- A fingertip under a small drone's belly works a switch inside; this piece passes the push on.
- Heights are from the inner face of the belly floor, up into the body.
- Floor: 1.1 mm thick, with a 6.3 mm hole. Outside, a guard rim round the hole stands 0.9 mm below the belly; its bore widens from 7.7 to 9.5 mm.
- Switch: straight above the hole, with a 3.5 mm plunger whose tip is at 1.3 mm. It moves 0.25 mm at 1.6 N.
- The switch must carry no load at rest, and flat ground must not press it.
- The piece must stay in place when the drone is shaken, and needs no fixing of its own.
- Dry use, 0 to 40 °C; 100,000 a year.

Two stacked discs do this job, moulded in one piece of ABS. The stem is 6 mm across, which leaves 0.15 mm all round in the hole. The 8 mm flange can't pass the hole, so the switch above and the floor below keep the button captive.

The flange is 1.1 mm thick and leaves 0.2 mm under the plunger, so the switch is free at rest. The stem is 1.55 mm long and stands 0.45 mm out of the belly. That equals the free 0.2 plus the switch's 0.25, so the switch bottoms as the stem comes flush. The guard rim still stands 0.45 mm beyond the stem, so a table top can't reach it.

A 0.3 mm chamfer takes the sharp edge off the finger end and leads the stem into its hole.

The part in CadQuery (millimetres):

```python
"""Power button."""

import cadquery as cq

BELLY = 4.5
FLOOR = 1.1
FLIGHT_AT = (0, 14, 11.2)
SWITCH_HIGH = 4.3
SWITCH_TRAVEL = 0.25
BUTTON_D = 6
BUTTON_FREE = 0.2


def make_power_button():
    top = FLIGHT_AT[2] - SWITCH_HIGH - BUTTON_FREE - BELLY - FLOOR
    return (
        cq.Workplane("XY")
        .circle(BUTTON_D / 2 + 1)
        .extrude(top)
        .faces("<Z")
        .workplane()
        .circle(BUTTON_D / 2)
        .extrude(FLOOR + BUTTON_FREE + SWITCH_TRAVEL)
        .faces("<Z")
        .edges()
        .chamfer(0.3)
    )


result = make_power_button()
```
